In a servo's gear train this double gear passes torque to the output wheel. It turns freely on a fixed, hardened 1.5 mm pin, greased, at up to 225 rpm. With z 0 at the top of the gear it rests on, a PBT-GF30 pinion (9 teeth, module 0.45, shift +0.25) drives it at z 5.2 to 8.75 from 9.1 mm away with 41 N. It drives a PBT-GF30 output wheel (28 teeth, module 0.6, shift -0.3) at z 0 to 5.2, 11.1 mm away, with 102 N. Both meshes use 22.5 degrees. A fixed 3.6 mm boss round the pin comes down to z 7.2, and the ceiling is at z 9.5. On the output wheel's axis a 7 mm hub rises from that wheel to z 8.65, and a fixed 11 mm boss comes down to z 8.75. Production takes 200,000 a year.

The centres give a 31-tooth wheel above and a 9-tooth pinion below. Both mates are PBT-GF30, so this gear is moulded in PA6-GF30.

- The pinion is 5.6 mm long. It covers the 5.2 mm output face and lifts the wheel 0.4 mm clear of it. A shift of +0.3 thickens its roots. I estimate 104 MPa in their notches against 110 for damp nylon, so this needs testing.
- The wheel is 2.9 mm wide and its upper face is cored 1.4 mm deep, which evens the walls.
- A 4.2 mm recess in the middle lets the fixed boss reach the bore's end with 0.3 mm round it.
- The 1.53 mm bore is 7.1 mm long and keeps the gear upright. Its play on the pin is 0.03 mm.

The model, in build123d:

```python
"""Gear 3."""

import math
from build123d import *

DRAFT = 0.55  # degrees
SLOPE = math.tan(math.radians(DRAFT))
PIN_LEAD_IN = 0.15
EASE = 0.1  # taper of short cored walls, and room beside what doesn't locate
INSIDE_R = 0.4  # inside corners of the mouldings
STOUT = (22.5, 0.95, 1.15)
WHEEL_3 = (0.45, 31, -0.02, STOUT)
PINION_3 = (0.6, 9, 0.3, STOUT)
BACKLASH = 0.025  # of the three slow meshes; with the play of pins and bushes the output has about 1 degree of lost motion
FACE_1, FACE_2, FACE_3, FACE_OUT = 1, 1.2, 2.9, 5.2
END_FLOAT = 0.1
GEAR_GAP = 0.4  # between wheels, of which float and rocking take 0.35 at most
DECK_Z = 22.2
PAD_H = 0.2
GEAR_1_Z = DECK_Z + PAD_H + END_FLOAT
GEAR_2_Z = GEAR_1_Z + FACE_1 + GEAR_GAP
GEAR_3_Z = OUTPUT_Z = GEAR_2_Z + FACE_2 + GEAR_GAP
WHEEL_3_Z = OUTPUT_Z + FACE_OUT + GEAR_GAP
PIN_D = 1.5
PIN_PLAY = 0.03
DISH_3 = 1.4
RIM_T = 1.3  # under the teeth
GATE_RING_D, GATE_RING_T = 5.3, 1.1  # on gear 3, round the top case's boss


def level(z):
    return Plane.XY.offset(z)


def polar(r, angle):
    return r * math.cos(angle), r * math.sin(angle)


def tip_r(toothing):
    module, teeth, shift, (_, addendum, _) = toothing
    return module * (teeth / 2 + addendum + shift)


def root_r(toothing):
    module, teeth, shift, (_, _, dedendum) = toothing
    return module * (teeth / 2 - dedendum + shift)


def half_section(points, x=0, y=0):
    """Points (radius, z), or (radius, z, fillet), to be revolved about the upright at x, y."""
    with BuildSketch(Plane((x, y, 0), x_dir=(1, 0, 0), z_dir=(0, -1, 0))) as section:
        Polygon(*[point[:2] for point in points], align=None)
        for r, z, radius in (point for point in points if len(point) == 3):
            fillet(section.vertices().sort_by_distance((r, z))[0], radius)
    return section.sketch


def dish(inner, outer, face_z, floor_z):
    """Half section of the ring that is cored out of a wheel's face."""
    return half_section([(outer, face_z), (outer - 2 * EASE, floor_z, INSIDE_R), (inner + 2 * EASE, floor_z, INSIDE_R), (inner, face_z)])


def blind_hole(d, mouth_z, floor_z, x=0, y=0, lead_in=PIN_LEAD_IN, slope=0):
    """Half section of a hole with a chamfered mouth."""
    way, r = math.copysign(1, floor_z - mouth_z), d / 2
    wide = r + slope * abs(floor_z - mouth_z)
    return half_section([(0, mouth_z), (wide + lead_in, mouth_z), (wide, mouth_z + way * lead_in), (r, floor_z), (0, floor_z)], x, y)


def pin_bore(z0, z1):
    """Half section of a gear's bore, chamfered at both ends."""
    r = (PIN_D + PIN_PLAY) / 2
    return half_section([(0, z0), (r + PIN_LEAD_IN, z0), (r, z0 + PIN_LEAD_IN), (r, z1 - PIN_LEAD_IN), (r + PIN_LEAD_IN, z1), (0, z1)])


def gear_outline(toothing, z, turn=0, thinning=BACKLASH / 2):
    """Involute teeth with rounded roots; one tooth points along +x, unless they are turned by a share of their pitch."""
    module, teeth, shift, (pressure_angle, _, _) = toothing
    alpha, pitch = math.radians(pressure_angle), 2 * math.pi / teeth
    base, root, tip = module * teeth / 2 * math.cos(alpha), root_r(toothing), tip_r(toothing)
    at_base = (math.pi / 2 + 2 * shift * math.tan(alpha) - thinning / module) / teeth + math.tan(alpha) - alpha
    foot = max(base, root + 0.25 * module)
    rolls = [math.sqrt((r / base) ** 2 - 1) for r in (foot, tip)]
    rolls = [rolls[0] + (rolls[1] - rolls[0]) * math.sqrt(k / 4) for k in range(5)]
    flank = [(base * math.hypot(1, t), at_base - t + math.atan(t)) for t in rolls]
    with BuildSketch(level(z)) as outline:
        with BuildLine():
            for middle in ((k + turn) * pitch for k in range(teeth)):
                rising = [polar(r, middle - half) for r, half in flank]
                falling = [polar(r, middle + half) for r, half in reversed(flank)]
                Spline(*rising)
                ThreePointArc(rising[-1], polar(tip, middle), falling[0])
                Spline(*falling)
                ThreePointArc(falling[-1], polar(root, middle + pitch / 2), polar(foot, middle + pitch - flank[0][1]))
        make_face()
    return outline.sketch


wheel_z = WHEEL_3_Z - GEAR_3_Z
top = wheel_z + FACE_3
with BuildPart() as gear:
    extrude(gear_outline(PINION_3, 0), wheel_z)
    extrude(gear_outline(WHEEL_3, wheel_z), FACE_3)
    revolve(dish((GATE_RING_D + GATE_RING_T) / 2, root_r(WHEEL_3) - RIM_T, top, top - DISH_3), Axis.Z, mode=Mode.SUBTRACT)
    revolve(blind_hole(GATE_RING_D - GATE_RING_T, top, top - DISH_3, lead_in=EASE, slope=SLOPE), Axis.Z, mode=Mode.SUBTRACT)
    revolve(pin_bore(0, top - DISH_3), Axis.Z, mode=Mode.SUBTRACT)

result = gear.part
```
